Design the lid of a water channel in an OFHC copper cooling ring. The ring protects a vacuum seal from a 350 °C disc.

Positions are from the ring's axis, angles anticlockwise from +X, seen from the disc's side.

- The lid lies in a recess 160 mm across and 4 mm deep. The channel in the recess floor is 8 mm wide and runs round at 70 mm radius, with two legs in to the ports.
- Ports: two 9.525 mm copper water tubes at 14.3 mm radius, ±140°, held and sealed by the lid.
- A 52 mm window centred at X 21, Y 0 stays open for other lines.
- Screws come up to 0.4 mm through the recess floor: M4 at 50 mm/−137°, 55 mm/−8°, 46 mm/−40° and 59 mm/70°; M3 at 37.1 mm/−83°.
- A flat wall lies 5 mm from the recess floor. Air must pass along it.
- Water at 4 bar, never leaking; allow 250 °C locally if the water fails.
- Quantity: 60 yearly.

The joint must hold water for good and survive 250 °C, which rules out soft solder and makes a gasket a risk. The lid is therefore furnace brazed, and made of OFHC copper so that it expands with the ring.

It is a flat disc, so it is laser cut from 4 mm sheet. That fills the recess flush and leaves 1 mm for the air behind. Pressure doesn't set the thickness: across the 8 mm channel, 0.4 × 8² / (2 × 4²) gives 0.8 MPa. The full 4 mm does serve as socket length for the tubes.

The seal is made on the flat lands, 5.7 mm wide outside the channel. The edge need not seal, so the disc is 159.4 mm across and drops in with 0.3 mm a side. The tube sockets are 9.6 mm, which leaves about 0.04 mm a side for the braze to creep into. That is closer than a laser reliably cuts, so they are reamed.

Five 5.5 mm holes clear the screw tips and keep the lid's braze back from their threads. The nearest is 4.2 mm from the channel.

The model, in build123d:

```python
"""Ring cover."""

from math import cos, radians, sin
from build123d import *

M5_CLEAR = 5.5
RING_COVER_D = 160
RING_COVER_T = 4
RING_COVER_PLAY = 0.6
WINDOW_D = 52
WINDOW_AT = (21, 0)
LARGE_SOCKET = 9.6
BUNDLE_R = 14.3
WATER_ANGLE = 140
POWER_ANGLE = -69
CLIP_R = 36
CLIP_REACH = 9
RING_POSTS = [(50, -137), (55, -8), (46, -40), (59, 70)]


def polar(r, angle):
    return r * cos(radians(angle)), r * sin(radians(angle))


WATER_AT = [polar(BUNDLE_R, a) for a in (WATER_ANGLE, -WATER_ANGLE)]
POST_AT = [polar(*post) for post in RING_POSTS]
CLIP_AT = tuple(Vector(CLIP_R, -CLIP_REACH).rotate(Axis.Z, POWER_ANGLE))[:2]


def section(*steps):
    """Half section of a round piece, from its corners (diameter, z)."""
    return Face(Wire.make_polygon([(d / 2, 0, z) for d, z in steps]))


def band(inner, outer, z, height):
    return section((inner, z), (outer, z), (outer, z + height), (inner, z + height))


def holes(places, d, z, depth):
    """Holes from z, upward for a positive depth."""
    with Locations(*[(x, y, z + depth / 2) for x, y in places]):
        Cylinder(d / 2, abs(depth), mode=Mode.SUBTRACT)


with BuildPart() as cover:
    revolve(band(0, RING_COVER_D - RING_COVER_PLAY, 0, RING_COVER_T))
    holes([WINDOW_AT], WINDOW_D, 0, RING_COVER_T)
    holes(WATER_AT, LARGE_SOCKET, 0, RING_COVER_T)
    holes([*POST_AT, CLIP_AT], M5_CLEAR, 0, RING_COVER_T)

result = cover.part
```
